Phase L1 of a 400 V busbar runs 80 A through this conductor, which feeds 14 breaker terminals 71.2 mm apart and may lose 10 W when warm. From the underside and mid-plane of its insulating channel, it stands on the floor at 1 mm high in a 1.7 mm groove centred 9.15 mm to the left, leans 3.5° inward, pressed by the channel's wall against a head (12 to 14.2 mm high, edge 7.7 mm left) whose lip can catch it against a 20 N pull on a fork, and ends in upright forks 2.85 mm left with tips at 31.8 mm, staying 5 mm clear through air of another pole, which stands beyond the head's partition with its top edge under the forks at 11.7 mm. The terminals take the last 11 mm of a fork up to 12 mm wide, slotted 6.0 to 6.3 by 8.4 to 10 mm; metal may run 10 mm past the end forks, and the yearly need is 60,000.

One piece of half-hard copper strip avoids joints. It is punched flat, then cranked with two bends.

- **Spine:** 10.7 × 1.5 mm gives 16 mm² and about 8 W warm at 80 A. The strip has 0.2 mm of play in its groove.
- **Crank:** above the leaning part, each neck still has to move about 5.3 mm sideways to the fork row. It does so on a slope of about 21°, set high enough to stay 5.6 mm from the pole below. A crank 1 mm lower would leave 4.7 mm.
- **Bends:** inside radii are 3 mm at the knee and 1.2 mm under the fork, with a flat of about 2 mm between them. The fork is straight from 20.2 mm up, so 11.6 mm can enter the terminal.
- **Fork:** 11 mm wide, with a slot of 6.2 × 9 mm.
- **Catch:** a barb 0.7 mm high is half-sheared out under every neck and sits below the lip. Its hold at 20 N is to be tested.

CAD program (CadQuery, mm):

```python
"""Comb L1."""

from math import radians, sin, tan
import cadquery as cq

MODULE = 17.8
FORK_W = 11
SLOT_W = 6.2
SLOT_DEPTH = 9
POLES = 4
FORKS = 14  # on each comb
FORK_STEP = POLES * MODULE
STRIP = 1.5  # half-hard copper
SPINE_H = 10.7  # 16 mm2 for 80 A
SPINE_END = 8  # a spine runs this far past the middle of its end forks
SPINE_L = (FORKS - 1) * FORK_STEP + 2 * SPINE_END
SPINE_R = 1.5  # rounded corners lead a spine in from the end
SPINE_LEAN = 3.5  # the outer spines lie along the walls
BARB_D = 3  # half-sheared out of the spine under each neck; it snaps under a head's lip
BARB_H = 0.7
PIT_R = 0.2  # the punch's edge, in the pit behind a barb
NECK_W = 7.5
FLARE_H = 2.2  # a neck flares into its spine within this height
FLARE_R = 2
ROOT_Z = 20.2  # the forks are flat from here up
SHOULDER_Z = 24.4
SHOULDER_R = 10
TIP_Z = 31.8
TIP_R = 1
HEEL_R = 1.2  # inside the bend under a fork, 0.8 x the strip
CRANK_Z = 18.8
CRANK_SLOPE = 20
CRANK_R = 3
WALL = 1
MOUTH_Z = 12.5  # the channel's heads bear on the necks up to here; above is their lead-in
HEAD_W = 4.2
HEAD_RETURN = 0.1  # the next pole's necks push the head outward; at this comb's necks it is back by this much
SLOT_PITCH = HEAD_W + STRIP  # as fitted, the heads space the combs
INNER_X = SLOT_PITCH / 2
OUTER_X = INNER_X + SLOT_PITCH - HEAD_RETURN
FORK_X = -INNER_X  # the forks of all poles stand in one row, over the second comb from the left
FORK_PLACES = [(i - (FORKS - 1) / 2) * FORK_STEP for i in range(FORKS)]  # from the middle of a comb
BARB_Y = SPINE_H - BARB_D / 2  # above the spine's lower edge


def outer_x(z):
    """Middle of a leaning outer spine at height z."""
    return OUTER_X + (MOUTH_Z - z) * tan(radians(SPINE_LEAN))


def both_sides(side):
    """An outline from one half of it."""
    return [*side, *[(-x, *rest) for x, *rest in reversed(side)]]


def beside(corners, distance):
    """Corners of a polyline moved to its left by a distance."""
    runs = [(b - a).normalized() for a, b in zip(corners, corners[1:])]
    normals = [cq.Vector(-run.y, run.x) for run in runs]
    normals = [normals[0], *normals, normals[-1]]
    return [
        corner + (n1 + n2) * (distance / (1 + n1.dot(n2)))
        for corner, n1, n2 in zip(corners, normals, normals[1:])
    ]


FOOT_Z = WALL + STRIP / 2 * sin(radians(SPINE_LEAN))
KNEE_Z = CRANK_Z - SLOT_PITCH * tan(radians(CRANK_SLOPE))
NECK = [
    cq.Vector(-outer_x(FOOT_Z), FOOT_Z),
    cq.Vector(-outer_x(KNEE_Z), KNEE_Z),
    cq.Vector(FORK_X, CRANK_Z),
    cq.Vector(FORK_X, ROOT_Z),
]


def spine_plane():
    """Middle plane of a spine: x runs along the bar, y up from its lower edge, z toward the profile's middle."""
    foot, top = [cq.Vector(p.x, 0, p.y) for p in NECK[:2]]
    along = cq.Vector(0, 1, 0)
    return cq.Plane(origin=foot, xDir=along, normal=along.cross(top - foot))


def tooth():
    """One neck with its fork."""
    left = beside(NECK, STRIP / 2)
    right = beside(NECK, -STRIP / 2)
    neck = cq.Workplane("XZ").polyline(left + right[::-1]).close().extrude(NECK_W / 2, both=True)
    for corner, radius in (
        (left[1], CRANK_R + STRIP),
        (right[1], CRANK_R),
        (left[2], HEEL_R),
        (right[2], HEEL_R + STRIP),
    ):
        neck = neck.edges(cq.selectors.NearestToPointSelector((corner.x, 0, corner.y))).fillet(radius)

    slot = (
        cq.Workplane("YZ", origin=(FORK_X, 0, TIP_Z))
        .slot2D(2 * SLOT_DEPTH, SLOT_W, 90)
        .extrude(STRIP, both=True)
    )
    fork = (
        cq.Workplane("YZ", origin=(FORK_X, 0, 0))
        .polyline(both_sides([(NECK_W / 2, ROOT_Z), (FORK_W / 2, SHOULDER_Z), (FORK_W / 2, TIP_Z)]))
        .close()
        .extrude(STRIP / 2, both=True)
        .edges("|X").edges(">>Z[1]").fillet(SHOULDER_R)
        .cut(slot)
        .edges("|X").edges(">Z").fillet(TIP_R)
    )
    return neck.union(fork)


plane = spine_plane()
barb_places = [(x, BARB_Y) for x in FORK_PLACES]

# the spine lies flat here, its lower edge along x
flares = (
    cq.Workplane("XY")
    .pushPoints([(x, SPINE_H) for x in FORK_PLACES])
    .box(NECK_W, 2 * FLARE_H, STRIP)
)
barbs = (
    cq.Workplane("XY", origin=(0, 0, STRIP / 2))
    .pushPoints(barb_places)
    .circle(BARB_D / 2)
    .extrude(BARB_H)
)
spine = (
    cq.Workplane("XY")
    .box(SPINE_L, SPINE_H, STRIP, centered=(True, False, True))
    .union(flares)
    .edges("|Z").edges(">>Y[1]").edges("not (<X or >X)").fillet(FLARE_R)
    .edges("|Z").edges("<X or >X").fillet(SPINE_R)
    .union(barbs)
)
pits = (
    cq.Workplane("XY", origin=(0, 0, -STRIP / 2))
    .pushPoints(barb_places)
    .circle(BARB_D / 2)
    .extrude(BARB_H)
    .faces(">Z").edges().fillet(PIT_R)
)

# stand it up along the wall and add the teeth
part = cq.Workplane(obj=spine.val().moved(plane.location))
one_tooth = tooth()
for y in FORK_PLACES:
    part = part.union(one_tooth.translate((0, y, 0)))

result = part.cut(cq.Workplane(obj=pits.val().moved(plane.location)))
```
